- Stiff sole of an exoskeleton's foot, with a hinged toe piece in front. Six a year, for either foot.
- Datum: on the underside, on the sole's centreline, below the ankle axle; y backwards.
- Above: a force sensor, 80 mm across, centred at y −20 and 14 mm towards the other foot. It has M6 threads in a 46 mm square.
- Toe axis: y −172, 8 mm up. The toe piece has a knuckle, 59 to 75 mm from the centreline, on each side, round to 9 mm about the axis and 24 mm high. Each turns on an 8 mm pin. The sole must stop the toe flat and at 25 degrees.
- A leaf spring on two M4 screws, x ±20, y −143, presses the toe flat.
- Below: bonded rubber and touch sensors. One lead comes up at x 31, y 72 on either foot, with x to the wearer's left.
- Room: 165 mm wide; heel no further back than y 140.
- Load: 1,500 N on the heel or at the toe axis. Wet floors.

The sensor holds the plate in the middle while the load comes at heel or toe, so it is a double cantilever. I take 8 mm of 7075, 150 mm wide. Four pockets leave a 3 mm floor and save weight. Across the pockets, 1,500 N on the heel's rear edge gives about 185 MPa, and on the toe axis about 120, which 7075 carries.

Two lugs reach forward inside the toe's knuckles. Each is 18.8 mm wide and 16 high, with a pressed-in 8 mm pin. Behind each knuckle stands a 24 mm high block whose upright face stops the toe both ways, so the spring and pins don't have to. A small round relief frees the corner for the turning knuckle.

The sensor's screws are countersunk from below, flush under the rubber. Their pattern is drilled twice, mirrored, so one plate fits either foot. It is milled from plate, and each lug is reamed from its own side. Anodising and paint protect it from wet floors.

CAD program (build123d, mm):

```python
"""Sole plate. Two lugs carry the toe's pins, and the blocks behind them stop the toe both ways. Drilled for the sensor of either foot."""

from math import acos, sin, sqrt, tan
from build123d import *

CLEAR = {3: 3.4, 4: 4.5, 5: 5.5, 6: 6.6, 8: 9}
SUNK_HEAD = {4: (8.96, 2.48, 2.5), 5: (11.2, 3.1, 3), 6: (13.44, 3.72, 4)}
PIN_FIT = 0.02
FOOT_X = 76
SOLE_X = 90
FOOT_PLATE = 8
SOLE_WIDTH = 150
SENSOR_Y = -20
SENSOR_BASE = [(x, y) for x in (-23, 23) for y in (-23, 23)]
TOE_Y = -172
TOE_PIN = 8
KNUCKLE = 16
KNUCKLE_R = 9
KNUCKLE_TOP = 24
TOE_PLAY = 0.1
TOE_JOINT = TOE_Y + KNUCKLE_R
LUG_X = (40, SOLE_WIDTH / 2 - KNUCKLE)
SOLE_OUTLINE = [(SOLE_WIDTH / 2, TOE_JOINT + TOE_PLAY), (SOLE_WIDTH / 2, 126, 24)]
SOLE_POCKETS = [(35, 80, 54, 72), (36, -118, 44, 38)]  # x, y, width, length
TOE_SCREWS = [(x, -143) for x in (-20, 20)]
PATCH_PITCH = 71
PATCH_ROW = PATCH_PITCH * sqrt(3) / 2
SOLE_PATCHES = [(s * PATCH_ROW / 2, -17 + PATCH_PITCH * (k + s / 4)) for s in (-1, 1) for k in (-1, 0, 1)]


def both_sides(half):
    """A whole outline from the half that lies at positive u."""
    return [*half, *[(-u, *rest) for u, *rest in reversed(half)]]


def outline(corners):
    """A sketch through the corners, rounded where a corner has a radius."""
    points = [Vector(*c[:2]) for c in corners]
    if sum(a.cross(b).Z for a, b in zip(points, points[1:] + points[:1])) < 0:
        return outline(corners[::-1])
    turns = []
    for k, (corner, point) in enumerate(zip(corners, points)):
        back, on = (points[k - 1] - point).normalized(), (points[(k + 1) % len(points)] - point).normalized()
        radius, half = corner[2] if len(corner) > 2 else 0, acos(back.dot(on)) / 2
        crown = point + (back + on).normalized() * (radius / sin(half) - radius) if radius else None
        turns.append((point + back * (radius / tan(half)), crown, point + on * (radius / tan(half))))
    with BuildSketch() as sketch:
        with BuildLine():
            for k, (start, crown, end) in enumerate(turns):
                if (turns[k - 1][2] - start).length > 1e-6:
                    Line(turns[k - 1][2], start)
                if crown is not None:
                    ThreePointArc(start, crown, end)
        make_face()
    return sketch.sketch


def oblong(width, height, radius=0, at=((0, 0),)):
    with BuildSketch() as sketch:
        with Locations(*at):
            RectangleRounded(width, height, radius) if radius else Rectangle(width, height)
    return sketch.sketch


def disc(diameter, at=((0, 0),)):
    with BuildSketch() as sketch:
        with Locations(*at):
            Circle(diameter / 2)
    return sketch.sketch


def along(axis, start, end, sketch, mode=Mode.ADD):
    """Extrudes a sketch from start to end on an axis. Its u and v are y and z on "x", x and z on "y", x and y on "z"."""
    plane, way = {"x": (Plane.YZ, Vector(1, 0, 0)), "y": (Plane.XZ, Vector(0, 1, 0)), "z": (Plane.XY, Vector(0, 0, 1))}[axis]
    extrude(Location(way * min(start, end)) * plane.location * sketch, abs(end - start), dir=way, mode=mode)


def cut(axis, start, end, sketch):
    along(axis, start, end, sketch, Mode.SUBTRACT)


def holes(axis, start, end, diameter, at=((0, 0),)):
    cut(axis, start, end, disc(diameter, at))


def turned(axis, profile, at=((0, 0),), mode=Mode.ADD):
    """Revolves a profile of (radius, place on the axis) about each of the lines at."""
    for u, v in at:
        origin, radial, way = {"x": ((0, u, v), (0, 1, 0), (1, 0, 0)), "y": ((u, 0, v), (1, 0, 0), (0, 1, 0)),
                               "z": ((u, v, 0), (1, 0, 0), (0, 0, 1))}[axis]
        plane = Plane(origin, radial, Vector(radial).cross(Vector(way)))
        revolve(plane * outline(profile), Axis(origin, way), mode=mode)


def sink(axis, face, inward, top, bore, at=((0, 0),)):
    """A 90 degree countersink or lead-in, from diameter top on the face down to the bore."""
    floor = face + inward * (top - bore) / 2
    turned(axis, [(0, face), (top / 2, face), (bore / 2, floor), (0, floor)], at, Mode.SUBTRACT)


def sunk_holes(axis, face, back, size, at):
    holes(axis, face, back, CLEAR[size], at)
    sink(axis, face, 1 if back > face else -1, SUNK_HEAD[size][0], CLEAR[size], at)


def pin_seats(axis, face, depth, pin, at):
    """Reamed holes that dowels are pressed into."""
    holes(axis, face, face + depth, pin - PIN_FIT, at)


inner, outer, face = LUG_X[0], LUG_X[1] - 2 * TOE_PLAY, TOE_JOINT + TOE_PLAY
lug = [(inner, TOE_Y - 8, 1), (outer, TOE_Y - 8, 1), (outer, face + 12), (inner, face + 12, 3)]
block = [(inner, face), (SOLE_WIDTH / 2, face), (SOLE_WIDTH / 2, face + 12, 3), lug[-1]]
with BuildPart() as plate:
    along("z", 0, FOOT_PLATE, outline(both_sides([(inner, face, 3.2), *lug[:2], (outer, face), *SOLE_OUTLINE])))
    for side in (-1, 1):
        for corners, top in ((lug, 2 * FOOT_PLATE), (block, KNUCKLE_TOP)):
            along("z", 0, top, outline([(side * x, *rest) for x, *rest in corners]))
        pin_seats("x", side * inner, side * (outer - inner), TOE_PIN, [(TOE_Y, FOOT_PLATE)])
    holes("z", 0, KNUCKLE_TOP, 6.4, both_sides([(outer + 2.2, face - 2.2)]))  # frees the corner for the toe's knuckle
    for x, y, width, length in SOLE_POCKETS:
        cut("z", 3, FOOT_PLATE, oblong(width, length, 10, both_sides([(x, y)])))
    sunk_holes("z", 0, FOOT_PLATE, 6, both_sides([(SOLE_X - FOOT_X + x, SENSOR_Y + y) for x, y in SENSOR_BASE]))
    holes("z", 0, FOOT_PLATE, 4, TOE_SCREWS)
    holes("z", 0, FOOT_PLATE, CLEAR[6], SOLE_PATCHES[-1:])  # skin lead, potted

result = plate.part
```
